A vacuum interrupter has a copper arc chamber between two ceramic tubes. This part closes the step from chamber to ceramic, at both ends. Three interrupters in a breaker, 600 breakers: 3,600 a year.

Heights, in mm, run outward from a shoulder in the chamber's end.

- Chamber: oxygen-free copper, seat Ø131, 10 deep above the shoulder.
- At height 26 a thin Kovar ring, Ø86 inside and Ø88 outside, stands edge-on on this part.
- The ceramic starts at 32; its bore is Ø84. Metal vapour from the arc must not settle on its inner wall near the chamber.
- A live contact cup, Ø90, reaches up to height 12: keep 10 away.
- At one end a live Ø62 shield moves through the middle: keep 5 away.
- Joints are brazed in one furnace run and must stay tight.
- Air presses on the end with 0.1 N/mm² × 13,500 mm² = 1.35 kN.

The part must be tight, free of gas and able to live through brazing. Oxygen-free copper suits all three, and it shrinks with the chamber as the furnace cools. At 3,600 a year it is blanked and drawn from 2 mm sheet.

The skirt is Ø130.8, which leaves 0.1 mm a side for braze in the seat, and it stands on the shoulder, so height needs no jig. The air's 1.35 kN puts only 1,350 / (π × 128.8 × 2) = 1.7 MPa into it.

A slope leads from the skirt to a flat at height 26, where the Kovar ring stands. Its underside is 12 mm from the contact cup.

The second draw raises a small cup in the middle, whose floor is punched out. What remains is a lip, 14 mm high, that reaches 8 mm into the ceramic and shades its wall from the arc. The lip's bore of Ø74 leaves 6 mm round the moving shield.

The part in CadQuery (millimetres):

```python
"""Chamber cover."""

import math
import cadquery as cq

CHAMBER_H = 110
BRAZE_GAP = 0.05
CHAMBER_L = 66
COVER_T = 2
COVER_LIP_R = 37
CHAMBER_SEAT_D = 131
CHAMBER_SEAT_L = 10
SEAL_H = 6


def make_chamber_cover():
    """Its lip screens the ceramic from metal vapour. z = 0 is the flat's outer face, 26 above the chamber's shoulder; z runs outward."""
    r, skirt = CHAMBER_SEAT_D / 2 - 2 * BRAZE_GAP, (CHAMBER_L - CHAMBER_H) / 2 + SEAL_H - CHAMBER_SEAT_L
    lip = COVER_LIP_R + COVER_T
    bend = math.atan2(r - 53, 12)  # from the skirt to the slope

    outer = [(r, skirt), (r, -12), (53, 0), (lip, 0), (lip, 14)]
    inner = [
        (r - COVER_T, skirt),
        (r - COVER_T, -12 - COVER_T * math.tan(bend / 2)),
        (53 - COVER_T * math.tan((math.pi / 2 - bend) / 2), -COVER_T),
        (COVER_LIP_R, -COVER_T),
        (COVER_LIP_R, 14),
    ]
    section = cq.Sketch().polygon([*outer, *inner[::-1], outer[0]])

    # Each bend has an inside radius of twice the sheet's thickness
    tight, wide = 2 * COVER_T, 3 * COVER_T
    for (x, z), radius in [
        (outer[1], wide),
        (inner[1], tight),
        (outer[2], wide),
        (inner[2], tight),
        (outer[3], tight),
        (inner[3], wide),
    ]:
        section = section.reset().vertices(cq.NearestToPointSelector((x, z, 0))).fillet(radius)

    return cq.Workplane("XZ").placeSketch(section.reset()).revolve(360, (0, 0, 0), (0, 1, 0))


result = make_chamber_cover()
```
